- A pair of these carries the pin of a robot finger's last joint and ties it to the middle segment.
- Datum: the joint pin's centre; y toward the finger's back, z toward its tip.
- Joint pin: 2 mm, fixed in the pair. The fingertip's neck, 5 mm wide, turns on it between them by 73°.
- Middle segment: a slot for each, 1.6 mm wide, from y = -6.2 to 1.8 and down to z = -10.7. Two 1.5 mm spring pins cross segment and slots at (-4, -9) and (-0.5, -6.1).
- Room beside the neck: 0.9 mm, then a spring begins. Round the pin, the fingertip leaves 4.8 mm of radius.
- Load: 99 N on the joint pin, from 30 N toward the back at the fingertip and the 83 N pull that bends it, which runs down the finger and up to 24° toward its back.
- Dry rooms.
- 2,400 a year.

Only 0.9 mm is free between the fingertip's neck and the spring. Ears milled in one with the segment would be that thin and hard to reach with a cutter, so the joint hangs on separate sheet cheeks, 0.8 mm thick.

They are laser-cut from 304 stainless. The load is small: each takes 50 N, which on a 2 mm pin in 0.8 mm of sheet is 31 MPa. The joint pin stands off from the spring pins, so the upper of these takes more, 97 N or 81 MPa in its hole; 304 yields at about 210 MPa.

A round eye of 3.3 mm radius surrounds the pin, well inside the 4.8 mm that the fingertip leaves. Its hole is reamed to 1.98 mm, so the pin is a press fit and turns only in the neck.

From the eye a tail reaches down to z = -10.5, between y = -5.4 and 1, and carries both spring-pin holes. They lie 4.5 mm apart, which stops the cheek from turning about either one. The slot is twice as wide as the tail, so the tail's outer face stays free and the sheet's thickness tolerance doesn't affect the fit.

The model, in FreeCAD:

```python
"""Finger joint cheek, drawn flat with the joint pin's centre at the origin: x runs toward the finger's back, y toward its tip and z through the sheet."""

import math
import FreeCAD as App
import Part
from FreeCAD import Vector

KEY_D = 1.5
PRESS = 0.02
TIP_PIN = 2
TIP_HOLE = TIP_PIN - PRESS

# The finger's cheek
T = 0.8
R = 3.3
FRONT, BACK, END = -5.4, 1, -10.5
KEYS = ((-4, -9), (-0.5, -6.1))
MOUTH = -4.5
NECK = -(min(abs(y) for _, y in KEYS) - 1.6)
CORNER_R = 1


def polar(r, angle):
    return Vector(r * math.cos(math.radians(angle)), r * math.sin(math.radians(angle)), 0)


def cheek_outline():
    """The round hub and its tail, with the tail's corners still sharp."""
    start = Vector(-R, 0, 0)
    mouth = Vector(BACK, MOUTH + 0.5, 0)
    # The mouth's edge aims at the hub's rim at -30 degrees and first meets the rim short of it
    aim = polar(R, -30)
    way = (aim - mouth).normalize()
    meet = aim - way * (2 * aim.dot(way))
    points = [start, Vector(FRONT, NECK, 0), Vector(FRONT, END, 0), Vector(BACK, END, 0), mouth, meet]
    edges = [Part.LineSegment(a, b).toShape() for a, b in zip(points, points[1:])]
    edges.append(Part.Arc(meet, polar(R, 60), start).toShape())
    return Part.Face(Part.Wire(edges))


cheek = cheek_outline().extrude(Vector(0, 0, T))

# Round the tail's three corners
corners = [Vector(x, y, T / 2) for x, y in ((FRONT, NECK), (FRONT, END), (BACK, END))]
cheek = cheek.makeFillet(CORNER_R, [e for e in cheek.Edges if any((e.CenterOfMass - c).Length < 1e-4 for c in corners)])

# The joint pin's hole and the keys' holes
bores = [Part.makeCylinder(TIP_HOLE / 2, T + 2, Vector(0, 0, -1))]
bores += [Part.makeCylinder(KEY_D / 2, T + 2, Vector(x, y, -1)) for x, y in KEYS]

result = cheek.cut(bores)
Part.show(result)
```
